A toy figure's shin is a beam, and the foot plugs into its lower end from one side.

Ankle, measured from the pivot:
- The beam is 10 mm thick, and its end is round with 4.95 mm radius.
- The hole has a 7.3 mm bore, opening to 8 mm over 0.85 mm at the face, with a straight land 2.3 to 3.9 mm deep.

Requirements:
- The foot swings at least 92° each way from straight, as far as the standing figure turns it.
- It lies in line with the beam's thickness, not beside it.
- It has flat faces to stand on, and holds 18 N mm by friction when the figure stands on its toe.
- A system hole, 10 mm long, runs through it at right angles to both the leg and the pivot, for add-ons.
- A child fits it without tools.
- Falls from 0.8 m.
- Volume: 100,000 a year.

To sit in line with the beam and still reach its side, the foot is a block with a tongue. The tongue is 1.5 mm thick, lies on the beam's face and carries the peg. The block starts 5.25 mm from the pivot, so the beam's round end turns past it with 0.3 mm to spare, and ends at 15.3 mm. Past 90° the block's corner, 5.3 mm out with its draft and 5 mm to the side, nears the beam's straight side. At 92° it is 5.3 × cos 2° − 5 × sin 2° = 5.12 mm from the beam's centre line, and so clears the side by 0.17 mm. Its cross hole sits in the middle, on the beam's centre plane.

The peg is hollow and split, 4.8 mm long, with two pads 0.15 mm outside the bore that press on the straight land. I estimate 47 N mm of hold, 26 with loose parts, against the 18 needed.

I mould it in acetal, because the fingers must spring back after every rebuild and the ankle should turn smoothly. The two thick corners beside the tongue have small pockets, 1.5 mm deep from each side, against sink marks.

The mould draws along the cross hole and parts through the peg's split. One slide then forms both the peg's hollow and the split.

CAD program (CadQuery, mm):

```python
"""Foot. The right-angle converter: a cube with a cross socket, and a tongue with a peg."""

from math import radians, tan
import cadquery as cq

PITCH = 10
HALF = PITCH / 2
MOUTH_D, MOUTH_DEEP, MOUTH_DRAFT = 8, 0.85, 3
BORE_D, LAND_AT, LAND_TO = 7.3, 2.3, 3.9  # the land that the pads press on has no draft
PEG_D, PEG_L, PEG_HOLLOW = 7.2, 4.8, 5  # the shank slides in the bore
COLLAR_D, COLLAR_H, COLLAR_RUN = 7.8, 0.7, 0.4
PRELOAD = 0.15  # each finger's pad stands so far outside the bore, and is drawn free
PAD_R, PAD_AT, PAD_L, PAD_RAMP, PAD_LEAD = 3.55, 3.2, 0.4, 0.8, 9
SPLIT_W, SPLIT_ROOT, SPLIT_DRAFT = 1.8, 0.4, 2  # a peg goes in with 22 N and holds 47 N mm; at the ends of the tolerances 12 to 41 N and 26 to 88 N mm
LEAD = 0.3  # lead-in chamfer
DRAFT = 1
FINE_DRAFT = 0.55
EDGE_R = 0.3
FOOT_TONGUE, FOOT_GAP, FOOT_TOE = 1.5, 5.25, 15.3  # the cube lies between FOOT_GAP and FOOT_TOE from the peg
FOOT_CORE, FOOT_CORE_AT, FOOT_CORE_DEEP = 1.8, (4, 5), 1.5
SIDES = (1, -1)


def slope(angle):
    return tan(radians(angle))


def turned(points):
    """An outline of (radius, z) points turned about z."""
    return cq.Workplane("XZ").polyline(points).close().revolve(360, (0, 0, 0), (0, 1, 0))


def socket_side(depth):
    """Mouth and land of the system's socket as (radius, depth) points, down to depth."""
    r, mouth, entry = BORE_D / 2, MOUTH_D / 2 - MOUTH_DEEP * slope(MOUTH_DRAFT), BORE_D / 2 + (LAND_AT - MOUTH_DEEP) * slope(FINE_DRAFT)
    side = [(MOUTH_D / 2, 0), (mouth, MOUTH_DEEP), (entry, MOUTH_DEEP + mouth - entry)]
    return [*side, (r, LAND_AT), (r, LAND_TO), (r - (depth - LAND_TO) * slope(FINE_DRAFT), depth)]


def through_socket(length):
    """A socket with a mouth at each end, about z = 0."""
    top = length / 2
    side = socket_side(top)
    return turned([(0, top), *[(r, top - d) for r, d in side], *[(r, d - top) for r, d in side[-2::-1]], (0, -top)])


def shank(length):
    """Collar and shank of the system's peg as (radius, height) points."""
    r, foot = PEG_D / 2, COLLAR_H + COLLAR_RUN
    return [(0, 0), (COLLAR_D / 2, 0), (COLLAR_D / 2 - COLLAR_H * slope(MOUTH_DRAFT), COLLAR_H), (r, foot), (r, length)]


def pads(at):
    """A peg's tip: two pads, toward +y and -y, each with a ramp behind and a long lead-in."""
    r, tip = PAD_R, at + PEG_L - PAD_AT
    out, nose = BORE_D / 2 + PRELOAD - r, r - (tip - LEAD - at - PAD_L) * slope(PAD_LEAD)
    pad = turned([(0, at - 2 * PAD_RAMP), (r - 2 * out, at - 2 * PAD_RAMP), (r, at), (r, at + PAD_L), (nose, tip - LEAD), (nose - LEAD, tip), (0, tip)])
    return pad.translate((0, out, 0)).union(pad.translate((0, -out, 0)))


def core_pin(length=PEG_L, root=SPLIT_ROOT):
    """The hollow of a peg, from its tip down, with the split between its fingers."""
    r = PEG_HOLLOW / 2
    hollow = turned([(0, 0), (r - length * slope(FINE_DRAFT), 0), (r, length), (0, length)])
    w, knee = SPLIT_W / 2, root + SPLIT_W / 2
    tip = w + (length - knee) * slope(SPLIT_DRAFT)
    split = (
        cq.Workplane("YZ")
        .moveTo(-w, knee)
        .threePointArc((0, root), (w, knee))
        .lineTo(tip, length)
        .lineTo(-tip, length)
        .close()
        .extrude(MOUTH_D / 2 + LEAD, both=True)
    )
    return hollow.union(split)


def peg():
    """A hollow peg that stands on z = 0, split down to SPLIT_ROOT."""
    tube = turned([*shank(PAD_AT + PAD_L / 2), (0, PEG_L - LEAD)])
    return tube.union(pads(PAD_AT)).cut(core_pin())


middle = (FOOT_GAP + FOOT_TOE) / 2
tongue = (
    cq.Workplane("XZ")
    .moveTo((FOOT_TOE - HALF) / 2, -FOOT_TONGUE / 2)
    .rect(FOOT_TOE + HALF, FOOT_TONGUE)
    .extrude(HALF, taper=FINE_DRAFT)
)
cube = (
    cq.Workplane("XZ")
    .moveTo(middle, (PITCH - FOOT_TONGUE) / 2)
    .rect(FOOT_TOE - FOOT_GAP, PITCH + FOOT_TONGUE)
    .extrude(HALF, taper=FINE_DRAFT)
)
foot = tongue.union(cube).mirror("XZ", union=True)
foot = foot.union(cq.Workplane("XY").circle(COLLAR_D / 2).extrude(-FOOT_TONGUE / 2))
foot = foot.union(peg())
foot = foot.cut(through_socket(PITCH).rotate((0, 0, 0), (1, 0, 0), 90).translate((middle, 0, HALF)))

# the two thick corners beside the tongue are cored
x, z = FOOT_CORE_AT
leg = FOOT_CORE + 0.4
for k in SIDES:
    cx, cz = middle + k * x, HALF - z
    corner = [(cx, cz), (cx, cz + leg), (cx - k * leg, cz)][::k]
    outline = cq.Sketch().polygon([*corner, corner[0]]).vertices().fillet(EDGE_R)
    core = (
        cq.Workplane("XZ", origin=(0, HALF, 0))
        .placeSketch(outline)
        .extrude(FOOT_CORE_DEEP, taper=DRAFT)
    )
    foot = foot.cut(core).cut(core.mirror("XZ"))

result = foot
```
